When a crop robot drops into a rut, its 19 kg battery tries to jump. This part holds it down. Datum: the battery's centre in plan, and the body's floor.

- Battery: 220 wide, top at 152 above the floor. It stands in a tray whose outer faces are at ±112.5.
- Two foam pads, 50 x 46 and 5 thick, lie between part and battery at ±80. They should be squeezed to 3.5.
- Floor: one M6 thread at +129 and one at -129, reached from above only.
- An electronics shelf lies 192 above the floor. With the shelf out, the part is lifted in and out through an opening in the roof, 280 wide and centred over the battery's width.
- Load: 370 N upward, 2 g net, shared by the pads.
- It comes off whenever the battery is changed. 60 a year.

Two threads in the floor and a battery between them suggest a hat-shaped strap, so I fold one from 3 mm S235, 50 wide to suit the pads, and powder coat it.

- The underside of the top is 155.5 above the floor: battery at 152 plus the squeezed pad. The feet meet the floor at exactly that squeeze, so nobody has to judge the tightening.
- The legs' inner faces are at ±113.5, 1 mm clear of the tray.
- Each pad pushes with 185 N, 35 mm from the leg: 185 x 35 / 75 mm³ = 86 MPa. In 2 mm sheet it would be about 195 MPa, too near the 235 MPa yield for a part that is knocked about in service.
- The feet point outward to ±139, with 6.6 holes at ±129, so a key reaches both screws from above. That is 278 over the feet, which passes the roof's opening with 1 mm a side, so they can't grow.

The model, in build123d:

```python
"""Battery strap."""

from build123d import *

TYRE_D = 330
AXLE_Z = TYRE_D / 2
BEAM_H = 60
SHEET = 2
PLATE = 3
FLOOR_Z = AXLE_Z + BEAM_H / 2
FLOOR_TOP = FLOOR_Z + PLATE
BATTERY = (220, 360, 150)
STRAP_W = 50
STRAP_LEG = 115
STRAP_FOOT = 139
STRAP_SCREW = 129
PAD_SET = 3.5
BATTERY_TOP = FLOOR_TOP + SHEET + BATTERY[2]
CLEAR = {2: 2.4, 3: 3.4, 4: 4.5, 5: 5.5, 6: 6.6, 8: 9}


def both(places):
    return [way * p for p in places for way in (1, -1)]


def discs(places, d, plane=Plane.XY):
    with BuildSketch(plane) as pattern:
        with Locations(*places):
            Circle(d / 2)
    return pattern.sketch


def folded(middle, t, plane=Plane.XY):
    """Section of a sheet folded along a middle line, with an inside radius of one thickness."""
    with BuildLine() as line:
        FilletPolyline(*middle, radius=1.5 * t)
    with BuildSketch(plane) as strip:
        add([Face(line.wire().offset_2d(t / 2, side=side)) for side in (Side.LEFT, Side.RIGHT)])
    return strip.sketch


STRAP_HOLES = [(x, 0) for x in both([STRAP_SCREW])]

top = BATTERY_TOP + PAD_SET - FLOOR_TOP + PLATE / 2
half = [(STRAP_FOOT, PLATE / 2), (STRAP_LEG, PLATE / 2), (STRAP_LEG, top)]
with BuildPart() as strap:
    extrude(folded([*half, *[(-x, z) for x, z in half[::-1]]], PLATE, Plane.XZ), STRAP_W / 2, both=True)
    extrude(discs(STRAP_HOLES, CLEAR[6]), PLATE, mode=Mode.SUBTRACT)

result = strap.part
```
